- Holds a limit switch at one end of a drawer's travel, so that it trips about 1 mm before the mechanical stop.
- Datum: floor top, and the left side of the block that moves with the drawer. The block runs along y, from 44 to 68 mm above the floor.
- Switch: 19.8 x 10.2 x 6.4 mm, with two holes for M2, 9.5 apart, one above the other. It stands in the block's path, centred 53 above the floor, its back 1 mm to the left of the block's side.
- Floor: two M4 threads, 16 and 28 mm to the left of the block's side.
- A bar passes 68 mm above the floor.
- The place along y must be adjustable by 2 mm each way.
- Load: the switch lever's spring only. Inside a housing that stands outdoors: some damp, and drips from a wet drawer.
- 120 a year, two for each drawer.

The load is next to nothing; what counts is a switch that can be set and then stays put. A right angle of 2 mm 5052, cut by laser and bent once, does that without a tool.

The upright is 16 mm wide and 63 mm high, which leaves 5 mm under the passing bar. Its face is the switch's seat, 1 mm clear of the block. The two M2 holes are tapped straight into the sheet: 2 mm gives five threads, plenty for a switch of a few grams, and there are no loose nuts to hold in a narrow place.

The foot turns away from the block and is 35 mm long. It has two slots, 4.5 x 9 mm, side by side and parallel to the travel. They allow 2.25 mm each way. While the screws are slack, the slots also let the bracket turn, by up to 16 degrees, and each degree moves the switch by 0.3 mm or more. So the upright is held parallel to the travel until both screws are tight; 12 mm apart, they then keep it from turning. The same piece serves both ends of the travel.

CAD program (FreeCAD, mm):

```python
"""Limit bracket.

Origin: on the floor's top, in the middle of the bracket's width, on the upright's face. That face is 1 mm to the left of the moving block's side.
"""

import math

import FreeCAD as App
import Part
from FreeCAD import Vector

SIDES = (-1, 1)

T = 2  # sheet; every bend has an inside radius of one thickness
CLEAR = {2: 2.4, 3: 3.4, 4: 4.5, 5: 5.5, 8: 8.4}  # clearance holes
FLOOR_Z = 26
IDLER_SLOT = 9
SWITCH_HOLES = 9.5  # subminiature microswitch
LIMIT_Z, LIMIT_FOOT = 79, [(-15, 0), (-27, 0)]

WIDTH, LENGTH, HEIGHT = 16, 35, LIMIT_Z - FLOOR_Z + 10


def section():
    """The bent sheet seen from the front, on the bracket's front side."""
    def p(x, z):
        return Vector(x, -WIDTH / 2, z)

    c = math.sqrt(0.5)
    return Part.Face(Part.Wire([
        Part.LineSegment(p(0, 2 * T), p(0, HEIGHT)).toShape(),
        Part.LineSegment(p(0, HEIGHT), p(-T, HEIGHT)).toShape(),
        Part.LineSegment(p(-T, HEIGHT), p(-T, 2 * T)).toShape(),
        Part.Arc(p(-T, 2 * T), p(-2 * T + T * c, 2 * T - T * c), p(-2 * T, T)).toShape(),
        Part.LineSegment(p(-2 * T, T), p(-LENGTH, T)).toShape(),
        Part.LineSegment(p(-LENGTH, T), p(-LENGTH, 0)).toShape(),
        Part.LineSegment(p(-LENGTH, 0), p(-2 * T, 0)).toShape(),
        Part.Arc(p(-2 * T, 0), p(-2 * T + 2 * T * c, 2 * T - 2 * T * c), p(0, 2 * T)).toShape(),
    ]))


def slot(x, y, length, width):
    """A cutter through the foot for a slot that runs along y."""
    r, h = width / 2, (length - width) / 2
    a, b = Vector(x + r, y - h, 0), Vector(x + r, y + h, 0)
    c, d = Vector(x - r, y + h, 0), Vector(x - r, y - h, 0)
    outline = Part.Wire([
        Part.LineSegment(a, b).toShape(),
        Part.Arc(b, Vector(x, y + h + r, 0), c).toShape(),
        Part.LineSegment(c, d).toShape(),
        Part.Arc(d, Vector(x, y - h - r, 0), a).toShape(),
    ])
    return Part.Face(outline).extrude(Vector(0, 0, T))


bracket = section().extrude(Vector(0, WIDTH, 0))

# the free corners of both legs: the only edges as long as the sheet is thick
corners = [e for e in bracket.Edges if abs(e.Length - T) < 1e-6]
bracket = bracket.makeFillet(3, corners)

screws = [
    Part.makeCylinder(2 / 2, T + 2, Vector(-T - 1, 0, LIMIT_Z - FLOOR_Z + s * SWITCH_HOLES / 2), Vector(1, 0, 0))  # M2
    for s in SIDES
]
slots = [slot(x, y, IDLER_SLOT, CLEAR[4]) for x, y in LIMIT_FOOT]  # sets where the switch trips

result = bracket.cut(screws + slots)
Part.show(result)
```
